Each of a drone's four tail surfaces is a thin hollow flap that needs a lever for its control rod. Measure from the hinge line and the flap's middle plane. The hinge is 5.1 mm above that plane. The rod's fork has a 2.9 mm slot and a 2 mm pin, and the pin must sit straight under the hinge, 32.1 mm below the plane.

The flap is 6.2 mm thick 18 mm behind the hinge. There it has two 5.4 mm holes in the lower skin, 10 mm apart along the hinge, and 2.6 mm holes above them in the upper skin; each skin is 0.9 mm. The skins close toward the trailing edge, each at 6.3° to the middle plane. The holes run square to the upper skin, so the lower ones lie 17.3 mm behind the hinge. In flight the rod carries about 5 N. If the flap jams, the servo's peak puts 54 N on the rod with the flap level, and 66 N at the ends of its 25° travel each way. It all works outdoors. The yearly number is 600.

Rod force bends the lever and tries to crush a hollow flap, so the horn has to grip both skins. Sintered PA12 makes lever, foot and bosses in one piece without a mould.

Two 5 mm bosses pass through the lower skin and end under the upper one. Tapping screws go into their 1.7 mm pilots from above and clamp the upper skin on solid nylon. A 16 x 17 mm foot, 4 mm thick, spreads the load underneath.

The lever is 2.5 mm thick, which leaves 0.4 mm of play in the fork, and its eye has a 2.2 mm hole. It widens from about 6 mm at the eye to 11 at the foot. There, 54 N × 22 mm gives about 24 MPa, and a flap that jams 25° up brings 66 N × 26 mm and about 34 MPa. Both are under the 45 MPa or so that the nylon stands, and flight loads stay far below that. At nearly 9 mm, the jam 25° up would take the lever past 50 MPa: it might break, and a flap that came free again would then hang loose. The wider lever needs a foot that reaches 2 mm further aft.

The model, in FreeCAD:

```python
"""Tail horn."""

import math
import FreeCAD as App
import Part
from FreeCAD import Vector

SKIN = 0.9
CLEAR = {2: 2.2, 2.2: 2.6, 2.9: 3.4, 3: 3.4, 4: 4.5, 5: 5.5}  # clearance holes by thread
PILOT = {2.2: 1.7, 2.9: 2.2}
SLOPE = 0.11  # of the tail foil's wedge, on both sides
FLAP = 38  # chord of the control surface
SERVO_CASE = (30, 32, 10)
COVER_SHEET = 1
ARM, ARM_THICK, HORN_SCREW_X, HORN_SCREW_Y, HORN_BOSS = 28, 2.5, 18, 5, 5
TAIL_COVER = 10.6  # the servo cover's face, from the chord plane
SERVO_DEPTH = COVER_SHEET + 0.5 + SERVO_CASE[2] / 2


def wedge_z(x, side):
    """z of a skin near the trailing edge, x aft of the hinge."""
    return side * (SKIN + SLOPE * (FLAP - x))


def on_wedge(x, side=1):
    """A place on that skin, with x along it."""
    return App.Placement(Vector(x, 0, wedge_z(x, side)),
                         App.Rotation(Vector(0, 1, 0), side * math.degrees(math.atan(SLOPE))))


def horn_screws():
    return [on_wedge(HORN_SCREW_X) * App.Placement(Vector(0, s * HORN_SCREW_Y, 0), App.Rotation())
            for s in (-1, 1)]


def horn():
    """Two bosses reach through a control surface and take its screws; the eye lies under the hinge, level with the arm's."""
    eye = SERVO_DEPTH - TAIL_COVER - ARM
    base = on_wedge(HORN_SCREW_X - 1, -1)

    # further aft than forward, to carry the lever
    length, width, thick = 16, 2 * HORN_SCREW_Y + 7, 4
    foot = Part.makeBox(length, width, thick, Vector(1 - length / 2, -width / 2, -thick))
    corners = [e for e in foot.Edges if abs(e.Length - thick) < 1e-6]
    foot = foot.makeFillet(2.5, corners).transformed(base.toMatrix())

    points = [
        Vector(-2.7, 0, eye + 1.3),
        Vector(2.3, 0, eye - 1.9),
        base.multVec(Vector(8.8, 0, -3.8)),
        base.multVec(Vector(-6, 0, -2)),
    ]  # 11 mm wide at the foot, for a flap jammed 25 degrees up
    arm = Part.Face(Part.makePolygon(points + points[:1])).extrude(Vector(0, ARM_THICK, 0))
    arm.translate(Vector(0, -ARM_THICK / 2, 0))
    eye_start = Vector(0, -ARM_THICK / 2, eye)
    ring = Part.makeCylinder(3.2, ARM_THICK, eye_start, Vector(0, 1, 0))

    holes = [Part.makeCylinder(CLEAR[2] / 2, ARM_THICK, eye_start, Vector(0, 1, 0))]
    bosses = []
    height = wedge_z(HORN_SCREW_X, 1) - wedge_z(HORN_SCREW_X, -1)
    for p in horn_screws():
        boss = Part.makeCylinder(HORN_BOSS / 2, height, Vector(0, 0, -SKIN - height))
        bosses.append(boss.transformed(p.toMatrix()))
        hole = Part.makeCylinder(PILOT[2.2] / 2, 20, Vector(0, 0, -20))
        holes.append(hole.transformed(p.toMatrix()))

    lever = foot.multiFuse([arm, ring] + bosses).removeSplitter()
    for hole in holes:
        lever = lever.cut(hole)
    return lever.removeSplitter()


result = horn()
Part.show(result)
```
